Between a robot's flange adapter and the gripper frame we need one plate. Its centre is the flange axis; x points towards the suction bar.

Above it is a Ø200 adapter, held by six M10 screws on a Ø166 circle. They are put in from below, with Ø16 heads.

Below it is a frame of 40 mm slotted profile that takes M8 slot nuts:
- two long rails centred at y = ±132
- two cross rails between them, centred at x = ±120

A grease plug on the flange axis must stay reachable from below. A clamping knob with an M8 stud, 9 mm long, goes in at x = 20, y = −136.

Bar and carton weigh about 25 kg, centred 263 mm out along x. Allow three times their weight for hard stops. 200 plates a year.

All the fixings lie in two parallel planes, so a flat plate does the job: 10 mm 6061-T6, laser-cut, with one thread tapped for the knob.

It measures 280 × 304 mm and ends flush with the outer edges of the rails. Twelve Ø9 holes take the M8 screws, eight into the long rails and four into the cross rails. The frame is thus held square by the plate itself. The six Ø11 holes on Ø166 lie inside the frame, where the screw heads clear the cross rails by about 9 mm. A Ø40 hole in the middle gives access to the grease plug.

A hard stop bends the plate with 3 × 25 × 9.81 × 0.263 = 194 N m. Across the middle, 264 mm of plate remain beside the hole, which gives about 44 MPa even without help from the rails.

The part in build123d (millimetres):

```python
"""Tool plate."""

import math
from build123d import *

CLEAR = {3: 3.4, 4: 4.5, 5: 5.5, 6: 6.6, 8: 9, 10: 11, 12: 13.5, 16: 17.5, 20: 24}


def polar(r, angle, about=(0, 0)):
    return about[0] + r * math.cos(math.radians(angle)), about[1] + r * math.sin(math.radians(angle))


def ring(pcd, count, start=0, about=(0, 0)):
    return [polar(pcd / 2, start + 360 * k / count, about) for k in range(count)]


def four(a, b, about=(0, 0)):
    return [(about[0] + i * a, about[1] + j * b) for i, j in ((1, 1), (-1, 1), (-1, -1), (1, -1))]


def oblong(a0, a1, b0, b1, r=0):
    return [(a0, b0, r), (a1, b0, r), (a1, b1, r), (a0, b1, r)]


TOOL_PLATE_T = 10
RAIL = 40
ADAPTER_BOLTS = ring(166, 6)
RAIL_Y = 132
CROSS_X = 120
PLATE_SCREWS, CROSS_SCREWS = four(CROSS_X, RAIL_Y) + four(66, RAIL_Y), four(CROSS_X, 78)
KNOB_AT = (20, -136)
ORIGIN = ((0, 0),)


def spot(axis, at, h):
    """The point that lies at h along an axis; at is (y, z), (x, z) or (x, y)."""
    return Vector({"x": (h, *at), "y": (at[0], h, at[1]), "z": (*at, h)}[axis])


def level(axis, h):
    return {"x": Plane.YZ.offset(h), "y": Plane.XZ.offset(-h), "z": Plane.XY.offset(h)}[axis]


def outline(corners, inset=0):
    """A closed line through corners (a, b, radius), moved inward by inset."""
    points = [Vector(c[:2]) for c in corners]
    hand = math.copysign(1, sum(p.cross(q).Z for p, q in zip(points, points[1:] + points[:1])))
    turns = []
    for k, corner in enumerate(corners):
        u, v = (points[k] - points[k - 1]).normalized(), (points[(k + 1) % len(points)] - points[k]).normalized()
        angle = math.atan2(u.cross(v).Z, u.dot(v)) * hand
        inward = Vector(0, 0, hand).cross((u + v).normalized())
        tip = points[k] + inward * (inset / math.cos(angle / 2))
        r = max(corner[2] - math.copysign(1, angle) * inset, 0.5) if len(corner) > 2 and corner[2] else 0
        leg = r * abs(math.tan(angle / 2))
        turns.append((tip - u * leg, tip + inward * math.copysign(r / math.cos(angle / 2) - r, angle), tip + v * leg, r))
    edges = []
    for k, (a, m, b, r) in enumerate(turns):
        edges += [Edge.make_line(turns[k - 1][2], a)] + ([Edge.make_three_point_arc(a, m, b)] if r else [])
    return Wire(edges)


def prism(corners, h0, h1, axis="z", mode=Mode.ADD):
    extrude(level(axis, h0) * Face(outline(corners)), abs(h1 - h0), dir=spot(axis, (0, 0), h1 - h0).normalized(), mode=mode)


def turned(profile, axis="z", at=ORIGIN, mode=Mode.ADD):
    """A profile of (radius, h, corner radius) revolved at each place."""
    solid = Solid.revolve(Plane.XZ * Face(outline(profile)), 360, Axis.Z)
    across = {"x": (0, 0.28, 0.96), "y": (0.96, 0, 0.28), "z": (0.96, 0.28, 0)}[axis]
    add([Plane(spot(axis, p, 0), across, spot(axis, (0, 0), 1)) * solid for p in at], mode=mode)


def disc(d, h0, h1, axis="z", at=ORIGIN, mode=Mode.ADD):
    turned(oblong(0, d / 2, h0, h1), axis, at, mode)


def hole(d, h0, h1, axis="z", at=ORIGIN):
    disc(d, h0, h1, axis, at, Mode.SUBTRACT)


with BuildPart() as p:
    prism([(*q, 3) for q in four(CROSS_X + RAIL / 2, RAIL_Y + RAIL / 2)], 0, TOOL_PLATE_T)
    hole(CLEAR[10], 0, TOOL_PLATE_T, at=ADAPTER_BOLTS)
    hole(CLEAR[8], 0, TOOL_PLATE_T, at=PLATE_SCREWS + CROSS_SCREWS)
    hole(8, 0, TOOL_PLATE_T, at=[KNOB_AT])
    hole(40, 0, TOOL_PLATE_T)  # access to the grease plug

result = p.part
```
